- Passes the drive between two gears in a robot's wrist. Two of these stand end to end on one fixed pin, in separate trains that turn at different speeds.
- Each meshes on opposite sides with gears of module 2, 32 teeth, 14 mm wide, with axes 64 mm from the pin.
- Pin 16 mm; needle bearing 22 outside, 12 long, pressed into this piece.
- The pair shares 34 mm between two flat aluminium walls. Nothing else holds them endways.
- The two trains' teeth lie 2 to 16 mm from each wall.
- Up to 45 N m and 1,900 rpm, in grease; 800 a year.

Two free gears that share a pin will touch, and so will the walls. I let them touch on small collars, 30 mm across and 1.3 mm high, at both faces. Each idler is 16.6 mm long, so the pair has 0.8 mm of play in the 34, and their teeth stay at least 2.6 mm apart.

The 64 mm centres call for 32 teeth. An idler's tooth is pushed on one flank by the driver and on the other by the driven gear, so the root bends both ways in every turn: 45 / 0.032 = 1.4 kN, or about ±140 MPa. The flanks see some 840 MPa. Both point to case-hardened steel.

The bore is ground to 21.97 mm to grip the needle bearing's thin shell, which takes its roundness from the bore. No key is needed, since the gear only passes the force on.

The model, in CadQuery:

```python
"""Idler."""

import math
import cadquery as cq

LEAD_IN = 0.5
PRESS = 0.03
BACKLASH = 0.02


def polar(r, angle):
    return (r * math.cos(math.radians(angle)), r * math.sin(math.radians(angle)))


HK1612_OD = 22
MODULE = 2
COUNT = 32
START = 1.3
WIDTH = 14
HUB_DIAMETER = 30
HUB_LENGTH = 16.6


def flank(module, count, backlash):
    """Points (r, half the tooth's angle) up a 20 degree involute, from root to tip."""
    pitch = module * count / 2
    base, root = pitch * math.cos(math.radians(20)), pitch - 1.25 * module
    roll = lambda r: math.tan(math.acos(min(base / r, 1))) - math.acos(min(base / r, 1))
    low = max(base, root)
    radii = [root] * (root < base) + [low + (pitch + module - low) * f for f in (0, 0.4, 1)]
    return [(r, math.degrees((math.pi * module / 2 - backlash) / (2 * pitch) + roll(pitch) - roll(r))) for r in radii]


def toothed(module, count, start, width):
    """A spur gear without its bore; one tooth points along +x."""
    side, step = flank(module, count, BACKLASH * module), 360 / count
    profile = cq.Workplane("XY", origin=(0, 0, start)).moveTo(*polar(*side[-1]))
    for k in range(count):
        left = [polar(r, k * step + a) for r, a in side]
        right = [polar(r, (k + 1) * step - a) for r, a in side]
        profile = profile.threePointArc(left[-2], left[-3])
        for point in [*left[-4::-1], *right[:-2]]:
            profile = profile.lineTo(*point)
        profile = profile.threePointArc(right[-2], right[-1])
        if k < count - 1:
            profile = profile.lineTo(*polar(side[-1][0], (k + 1) * step + side[-1][1]))
    return profile.close().extrude(width)


hub = cq.Workplane("XY").circle(HUB_DIAMETER / 2).extrude(HUB_LENGTH)

result = (
    toothed(MODULE, COUNT, START, WIDTH)
    .union(hub)
    .faces(">Z")
    .workplane(origin=(0, 0, 0))
    .hole(HK1612_OD - PRESS)
    .faces("<Z or >Z")
    .edges()
    .chamfer(LEAD_IN)
)
```
